The blade of a disc feeder must slip when parts jam. This spindle joins the motor to the slip clutch that drives the blade.

Heights from the spindle's underside:
- Motor shaft: 6 mm, entering from below to z 13.5, with a flat 2.5 from its axis above z 1.5.
- Clutch stack, from the bottom: friction lining 1 thick, blade 2, lining 1, drive plate 2, spring 26 high when fitted. Linings are 14 × 32. Blade and plate have 14 mm bores; the plate's has a flat 6.1 from the axis and must turn with the spindle, while the blade runs free.
- A 20 mm column on an M5 stud (10 mm engaged) screws down on top and must set the spring's height by itself.
- Torque 0.5 N m, spring force 59 N.
- 200 a year.

I build the spindle round the stack. A 32 mm flange, 3 thick, backs the lower lining. Above it stands a 13.8 mm stem, 0.2 under the bores. Its total length is 3 + 1 + 2 + 1 + 2 + 26 = 35, so the column lands on its end when the spring is exactly 26 high. Nothing needs adjusting.

A flat 6.0 from the axis drives the plate. It starts at z 6, level with the blade's top, so the blade below still runs on a full round.

The motor shaft enters a reamed 6 mm bore, 14 deep. An M4 set screw at z 10 bears on its flat. The wall there is deep enough for a 4 mm screw to sit below the surface, so the stack slides on over it. The top has an M5 thread 12 deep.

C45 is turned, the flat milled, the set-screw hole tapped, and the piece blackened.

CAD program (build123d, mm):

```python
"""Feeder spindle."""

from math import radians, tan
from build123d import *

UP = (0, 0, 1)
DOWN = (0, 0, -1)
RIGHT = (1, 0, 0)
FRONT = (0, -1, 0)
REAR = (0, 1, 0)
CUT = Mode.SUBTRACT
PITCH = {2.5: 0.45, 3: 0.5, 4: 0.7, 5: 0.8, 6: 1, 10: 1.5}
EDGE = 0.5
BLADE_T = 2
CLUTCH_D, CLUTCH_BORE, CLUTCH_FLAT, LINING_T = 32, 14, 6.1, 1  # slips at 0.5 N m: two linings, friction 0.35, 59 N from the spring
SPRING_FITTED = 26
SPINDLE_FLANGE = 3
SPINDLE_D = CLUTCH_BORE - 0.2
SPINDLE_FLAT = CLUTCH_FLAT - 0.1
SPINDLE_SET_Z = 10
SPINDLE_BORE, SPINDLE_DRILLED = (6, 14), (5.8, 16)  # reamed, and before reaming
BLADE_Z = SPINDLE_FLANGE + LINING_T
SPRING_Z = BLADE_Z + 2 * BLADE_T + LINING_T
SPINDLE_L, SPINDLE_FLAT_Z = SPRING_Z + SPRING_FITTED, BLADE_Z + BLADE_T
COLUMN_TAP = 12


def seat(point, axis=UP, along=None):
    """The place whose z points along axis and whose x points along `along`."""
    return Plane(origin=point, x_dir=along or (REAR if abs(axis[0]) > 0.9 else RIGHT), z_dir=axis).location


def block(xs, ys, zs, mode=Mode.ADD):
    """Feature: a box between two values of x, y and z; one number is a size about the middle."""
    spans = [sorted(v) if isinstance(v, tuple) else (-v / 2, v / 2) for v in (xs, ys, zs)]
    with Locations(tuple((a + b) / 2 for a, b in spans)):
        Box(*(b - a for a, b in spans), mode=mode)


def boss(d, start, axis, length, mode=Mode.ADD):
    """Feature: a cylinder from start along axis."""
    with Locations(seat(start, axis)):
        Cylinder(d / 2, length, align=(Align.CENTER, Align.CENTER, Align.MIN), mode=mode)


def bore(d, start, axis, depth):
    """Feature: a round hole with a flat floor."""
    boss(d, start, axis, depth, CUT)


def blind_hole(d, start, axis, depth):
    """Feature: a drilled hole that ends in the drill's point."""
    bore(d, start, axis, depth)
    with Locations(seat(Vector(start) + Vector(axis) * depth, axis)):
        Cone(d / 2, 0, d / 2 / tan(radians(59)), align=(Align.CENTER, Align.CENTER, Align.MIN), mode=CUT)


def blind_thread(d, start, axis, depth):
    """Feature: a tapped hole, drilled three pitches deeper than its thread."""
    blind_hole(d - PITCH[d], start, axis, depth + 3 * PITCH[d])
    bore(d, start, axis, depth)


with BuildPart() as spindle:
    boss(CLUTCH_D, (0, 0, 0), UP, SPINDLE_FLANGE)
    boss(SPINDLE_D, (0, 0, 0), UP, SPINDLE_L)
    chamfer(spindle.edges().filter_by(GeomType.CIRCLE).filter_by(lambda e: e.radius > SPINDLE_D or e.arc_center.Z > SPRING_Z), EDGE)
    blind_hole(SPINDLE_DRILLED[0], (0, 0, 0), UP, SPINDLE_DRILLED[1])
    bore(SPINDLE_BORE[0], (0, 0, 0), UP, SPINDLE_BORE[1])  # H7
    blind_thread(5, (0, 0, SPINDLE_L), DOWN, COLUMN_TAP)
    block(SPINDLE_D, (SPINDLE_FLAT, SPINDLE_D), (SPINDLE_FLAT_Z, SPINDLE_L), CUT)  # drives the clutch plate
    bore(4, (0, 0, SPINDLE_SET_Z), FRONT, SPINDLE_D)  # M4 set screw, on the motor shaft's flat

result = spindle.part
```
